This former insulates one coil of a servo motor from its steel tooth and brings the coil's ends to a circuit board; at twelve per motor, 240,000 are used a year. Along the tooth, from the motor's axis, it has from 18.85 mm, where the tooth widens, to 30.5 mm, where the outer ring's flat begins; the tooth is 5.2 mm wide and its stack 22.75 mm long, and the next formers stand 30° to each side. It takes 46 turns of 0.6 mm wire (0.66 mm over the enamel) at up to 141 V and holds two 1 mm pins 31.1 mm out along the tooth, 4 mm to each side of the tooth's centre line, with the board resting 16.4 mm from the middle of the stack, all dipped in varnish and baked.

The wall costs copper room, so I want it thin but sound: glass-filled, flame-retardant PBT fills such walls and stands the bake. The tube round the tooth is about 0.75 to 0.85 mm thick after its side core's draft, with rounded corners for the wire.

The slot narrows towards the axis. The inner flange is therefore only 9.9 mm wide, just inside the 10.1 mm that a 30° share leaves at 18.9 mm. The outer one is 15 mm wide, so most turns lie towards the outside.

The pins must not pull out when wire is wrapped round them. They are moulded in, 2 mm deep, in a post that stands over the end of the outer ring. Notches 2.4 mm wide let the wire through the flange to them, and a standoff 5 mm wide between the pins carries the board clear of the solder. The mould parts along the middle, where flanges and posts draw freely.

CAD program (CadQuery, mm):

```python
"""Bobbin."""

import cadquery as cq

PLASTIC_DRAFT = 1
LAYERS = 45
LAYER_T = 0.5
STACK_L = LAYERS * LAYER_T
TOOTH_W = 5.2
DIMPLE_H = 0.25
CORE_HALF = (STACK_L + DIMPLE_H) / 2
BOBBIN_IN, BOBBIN_OUT, BOBBIN_WALL, BOBBIN_PLAY = 18.9, 30.45, 0.95, 0.1
BED_W, BED_L, BED_R = TOOTH_W + 2 * BOBBIN_WALL, 2 * (CORE_HALF + BOBBIN_WALL), 0.8  # the tube that the wire lies on
INNER_FLANGE, OUTER_FLANGE = (9.9, BED_L + 4), (15, BED_L + 6.2)
POST_W, POST_OUT, POST_TOP = 11, 32.7, CORE_HALF + 3
STANDOFF_W, STANDOFF_TOP = 5, CORE_HALF + 5
PIN_D = 1
PIN_R = 31.1
PIN_Y = 4
PIN_DEPTH = 2
PIN_NOTCH_W = 2.4


def rounded_rect(width, height, radius):
    return cq.Sketch().rect(width, height).vertices().fillet(radius)


def bobbin_window():
    """The opening for the tooth, which a side core forms."""
    profile = rounded_rect(TOOTH_W + 2 * BOBBIN_PLAY + 0.22, 2 * (CORE_HALF + BOBBIN_PLAY) + 0.22, 0.35)
    return (
        cq.Workplane("YZ")
        .workplane(offset=BOBBIN_IN - 0.5)
        .placeSketch(profile)
        .extrude(BOBBIN_OUT - BOBBIN_IN + 1, taper=0.5)
    )


def pin_notches():
    """The ways through the outer flange for the coil's ends, which the core that holds the pins forms."""
    return (
        cq.Workplane("XY")
        .workplane(offset=POST_TOP)
        .pushPoints([(PIN_R, -PIN_Y), (PIN_R, PIN_Y)])
        .rect(4, PIN_NOTCH_W)
        .extrude(STANDOFF_TOP - POST_TOP + 1, taper=-PLASTIC_DRAFT)
    )


def bobbin_blank():
    """The bobbin without its openings: x runs outward along the tooth, and the mould parts at y = 0."""
    blocks = [  # from x, to x, from z, to z, width
        (BOBBIN_IN, BOBBIN_IN + BOBBIN_WALL, -INNER_FLANGE[1] / 2, INNER_FLANGE[1] / 2, INNER_FLANGE[0]),
        (BOBBIN_OUT - BOBBIN_WALL, BOBBIN_OUT, -OUTER_FLANGE[1] / 2, OUTER_FLANGE[1] / 2, OUTER_FLANGE[0]),
        (BOBBIN_OUT - BOBBIN_WALL, POST_OUT, CORE_HALF + BOBBIN_PLAY, POST_TOP, POST_W),
        (BOBBIN_OUT - BOBBIN_WALL, POST_OUT, POST_TOP - 1, STANDOFF_TOP, STANDOFF_W),
    ]
    blank = (
        cq.Workplane("YZ")
        .workplane(offset=BOBBIN_IN + 0.5)
        .placeSketch(rounded_rect(BED_W, BED_L, BED_R))
        .extrude(BOBBIN_OUT - BOBBIN_IN - 1)
    )
    for x0, x1, z0, z1, width in blocks:
        block = (
            cq.Workplane("XZ")
            .moveTo(x0, z0)
            .rect(x1 - x0, z1 - z0, centered=False)
            .extrude(width / 2, both=True, taper=0.5)
        )
        blank = blank.union(block)
    return blank


result = (
    bobbin_blank()
    .cut(bobbin_window())
    .cut(pin_notches())
    .copyWorkplane(cq.Workplane("XY", origin=(0, 0, POST_TOP)))
    .pushPoints([(PIN_R, -PIN_Y), (PIN_R, PIN_Y)])
    .hole(PIN_D, PIN_DEPTH)
)
```
